One press of a finger, 40 N at most, should draw back ten sprung catches together in a punch clamp. Each catch has a screw with a 4 mm shoulder and a 7 mm head, 15 mm apart in a row; the heads' undersides stand 1.5 mm off the floor of a recess. With heights from the punch shoulder, the screws are at 8.5 mm. The recess is 145 mm long and open below, and its top is at 18.5 mm except for a central bay, 23 mm wide, that goes up to 36.5 mm. The bay is 7 mm deep, and the upper corners of recess and bay are rounded to a 6.5 mm radius. All ten must move at least 3 mm, against about 3 N each, yet any screw must be free to move outward alone. 2,000 a year, in oil mist, and setters have to spot it at once.

A flat strip under the screw heads can pull them all and never holds one back. I cut it by laser from 1.5 mm DC01 sheet, the same as the space under the heads, and bend up one tab at 15°.

The bend rests on the recess floor and acts as the pivot. Pressing the tab flat swings the lower edge out, and it meets the heads about 12.5 mm below the bend: 12.5 x tan 15° = 3.3 mm. The force is 10 x 3 N x 12.5 / 14 = 27 N near the tab's end.

Holes of 4.9 mm leave the strip room to tilt round the 4 mm shoulders. The strip is 143.5 mm long, and the tab, 21 mm wide and 16 mm long, fits the bay. Red paint makes it easy to find and keeps off rust.

CAD program (OpenSCAD, mm):

```openscad
// Release bar.

$fn = 96;

LENGTH = 150;
CATCH_COUNT = 10;
CATCH_PITCH = LENGTH / CATCH_COUNT;
CATCH_Z = 8.5;
NOTCH_Y = 15.5;
SHOULDER_L = 10;
BAR_T = 1.5;
BAR_L = 143.5;
BAR_LOW = 4;
BAR_TOP = 17.5;
BAR_R = 6.5;
BAR_LOW_R = 2;
BAR_Y = NOTCH_Y + SHOULDER_L - BAR_T;
BAR_HOLE = 4.9;
BAR_HOLE_Z = CATCH_Z + 0.2;
TAB_W = 21;
TAB_L = 16;
TAB_ANGLE = 15;
TAB_BEND_R = 1.5;
TAB_R = 4;
CATCHES = [for (k = [0 : CATCH_COUNT - 1]) (k + 0.5) * CATCH_PITCH - LENGTH / 2];

BAR_AXIS = [0, BAR_Y + BAR_T + TAB_BEND_R, BAR_TOP]; // it rocks on the tab's bend

BEND_STEPS = 8;
eps = 0.01;

// A plate of the bar's thickness that stands on its outline, with its back at y.
module upright(y) {
    translate([0, y + BAR_T, 0])
        rotate([90, 0, 0])
            linear_extrude(BAR_T)
                children();
}

// A turn about the bar's axis.
module turned(angle) {
    translate(BAR_AXIS)
        rotate([angle, 0, 0])
            translate(-BAR_AXIS)
                children();
}

// The release bar from the front, without its tab.
module bar_outline() {
    difference() {
        hull()
            for (side = [-1, 1]) {
                translate([side * (BAR_L / 2 - BAR_R), BAR_TOP - BAR_R])
                    circle(BAR_R);
                translate([side * (BAR_L / 2 - BAR_LOW_R), BAR_LOW + BAR_LOW_R])
                    circle(BAR_LOW_R);
            }
        for (x = CATCHES)
            translate([x, BAR_HOLE_Z])
                circle(d = BAR_HOLE);
    }
}

module tab_outline() {
    hull() {
        translate([-TAB_W / 2, 0])
            square([TAB_W, TAB_L - TAB_R]);
        for (side = [-1, 1])
            translate([side * (TAB_W / 2 - TAB_R), TAB_L - TAB_R])
                circle(TAB_R);
    }
}

function bend_point(r, a) = [-r * cos(a), r * sin(a)];

// The bend from the side, with short straight ends that reach into the bar and the tab.
module bend_profile() {
    outer = TAB_BEND_R + BAR_T;
    tail = eps * [sin(TAB_ANGLE), cos(TAB_ANGLE)];
    polygon(concat(
        [[-outer, -eps]],
        [for (i = [0 : BEND_STEPS]) bend_point(outer, TAB_ANGLE * i / BEND_STEPS)],
        [bend_point(outer, TAB_ANGLE) + tail, bend_point(TAB_BEND_R, TAB_ANGLE) + tail],
        [for (i = [BEND_STEPS : -1 : 0]) bend_point(TAB_BEND_R, TAB_ANGLE * i / BEND_STEPS)],
        [[-TAB_BEND_R, -eps]]
    ));
}

union() {
    upright(BAR_Y)
        bar_outline();

    translate(BAR_AXIS)
        rotate([90, 0, 90])
            linear_extrude(TAB_W, center = true)
                bend_profile();

    turned(-TAB_ANGLE)
        translate([0, 0, BAR_TOP])
            upright(BAR_Y)
                tab_outline();
}
```
